- This part holds the stator of a hollow robot joint and links the front and rear bearing carriers. 500 are needed a year.
- Measure from the rear face, forward positive. Angles run anticlockwise as seen from the front.
- Stator: 76 mm across, 20 long, front face at 32. Its windings are 68.4 across the corners and stand 4 mm ahead of the stack. It is bonded and needs 0.1 mm on the diameter for adhesive.
- Rear plate: 90 across, with a 76.09 pilot 2 long. Its six M2.5 screws lie on an 85 circle, at 0 degrees and every 60, and reach 6 mm in. It has a slip hole for a 2 mm dowel at 46 degrees on an 83 circle.
- Gear housing: face at 39.5, 90 across, with a 74 mm recess 14 deep. It has six M2.5 threads, 7 deep, on an 83 circle at 10 degrees and every 60; a dowel stands 2 out at 46 degrees.
- Loads: 3 N m peak motor reaction and about 23 W of winding heat.
- The two carriers must stay in line within hundredths of a millimetre.
- The joint may be 100 mm across.

Alignment and heat point to a metal barrel. I turn it from thick 6061 tube, 90 mm outside, with stator seat, spigot and both faces in one chucking, then drill it from both ends and anodise it with bore, spigot and dowel hole masked. A 10 micron film would add about 0.01 mm to the spigot's diameter and take as much from the bore, which is all the play that either pilot has.

One 76.1 mm bore, 32 deep, serves twice: it leaves 0.1 for the stator's adhesive and takes the rear plate's pilot at its mouth. The stator stops on a shoulder where the bore narrows to 70, which still clears the windings by 0.8 a side. Peak torque puts only 79 N round the bond, so it needs no key.

The front spigot is 73.99 mm, 2.5 long. The screws to the gear housing would be very long from the rear face, so their heads sink 20 mm and an M2.5 x 25 reaches 5.5 into the threads. The 5 mm counterbores leave about 1 mm of wall inside and out, which is as much as this diameter allows.

CAD program (OpenSCAD, mm):

```openscad
// Motor housing.

$fn = 96;
TURNED_FN = 360;
EPS = 0.01;

BODY_D = 90;
MOTOR_HOUSING_L = 39.5;
SEAM = 0.2;
EDGE = 0.3;
LEAD = 0.5;
PILOT_PLAY = 0.01;  // the middle of H6/js6
BOND = 0.1;  // for the stator's epoxy
M25 = 2.5;
M25_CORE = 2.05;
M25_CLEAR = 2.9;
M25_BORE = 5;
// blind M2.5 in the housings
TAP_DEPTH = 7;
TAP_DRILL_DEPTH = 8.5;
DOWEL_D = 2;
DOWEL_IN = 4;
DOWEL_CORE = 1.8;
DOWEL_SLIP = 2.1;
DOWEL_SLIP_DEPTH = 2.5;
DOWEL_DRILL_DEPTH = DOWEL_IN + 0.8;

// Angles of count evenly spaced places, anticlockwise as seen from the front.
function spaced(count, first = 0) = [for (k = [0 : count - 1]) first + k * 360 / count];

REAR_PCD = 85;
REAR_AT = spaced(6);
// motor housing to gear housing
TIE_PCD = 83;
TIE_AT = spaced(6, 10);
TIE_SINK = 20;
DOWEL_AT = [46];
STATOR_D = 76;
STATOR_SEAT_L = 32;
MOTOR_SPIGOT_D = 74;
SPIGOT_L = 2.5;
MOTOR_NECK_D = 70;
STATOR_SEAT_D = STATOR_D + BOND;

function radial(corner) = [corner[0] / 2, corner[1]];
function toward(from, to, distance) = from + (to - from) * distance / norm(to - from);

// The points (radius, z) of a closed turned section whose corners are
// (diameter, z) or (diameter, z, chamfer).
function chamfered(corners) = [
    for (k = [0 : len(corners) - 1])
        let (
            n = len(corners),
            corner = corners[k],
            p = radial(corner),
            before = radial(corners[(k + n - 1) % n]),
            after = radial(corners[(k + 1) % n])
        )
        each len(corner) == 2
            ? [p]
            : [toward(p, before, corner[2]), toward(p, after, corner[2])]
];

// Places on a circle, on a face that looks forward.
module on_front(pcd, angles, z) {
    for (a = angles)
        rotate([0, 0, a]) translate([pcd / 2, 0, z]) children();
}

// Places on a circle, on a face that looks to the rear.
module on_rear(pcd, angles, z) {
    on_front(pcd, angles, z) rotate([180, 0, 0]) children();
}

// A hole down from z = 0.
module hole(d, depth) {
    translate([0, 0, -depth]) cylinder(d = d, h = depth + EPS);
}

module counterbore_hole(d, bore_d, bore_depth, depth) {
    hole(d, depth);
    hole(bore_d, bore_depth);
}

MOTOR_HOUSING_OUTSIDE = [
    [BODY_D, 0, SEAM],
    [BODY_D, MOTOR_HOUSING_L, SEAM],
    [MOTOR_SPIGOT_D - PILOT_PLAY, MOTOR_HOUSING_L],
    [MOTOR_SPIGOT_D - PILOT_PLAY, MOTOR_HOUSING_L + SPIGOT_L, LEAD]
];
MOTOR_HOUSING_INSIDE = [
    [MOTOR_NECK_D, MOTOR_HOUSING_L + SPIGOT_L, EDGE],
    [MOTOR_NECK_D, STATOR_SEAT_L, EDGE],
    [STATOR_SEAT_D, STATOR_SEAT_L],
    [STATOR_SEAT_D, 0, EDGE]
];

module housing() {
    difference() {
        rotate_extrude($fn = TURNED_FN)
            polygon(chamfered(concat(MOTOR_HOUSING_OUTSIDE, MOTOR_HOUSING_INSIDE)));
        on_rear(TIE_PCD, TIE_AT, 0)
            counterbore_hole(M25_CLEAR, M25_BORE, TIE_SINK, MOTOR_HOUSING_L + EPS);
        on_rear(REAR_PCD, REAR_AT, 0)  // M2.5 for the rear plate
            counterbore_hole(M25_CORE, M25, TAP_DEPTH, TAP_DRILL_DEPTH);
        on_rear(TIE_PCD, DOWEL_AT, 0)
            counterbore_hole(DOWEL_CORE, DOWEL_D, DOWEL_IN, DOWEL_DRILL_DEPTH);
        on_front(TIE_PCD, DOWEL_AT, MOTOR_HOUSING_L)
            hole(DOWEL_SLIP, DOWEL_SLIP_DEPTH);
    }
}

housing();
```
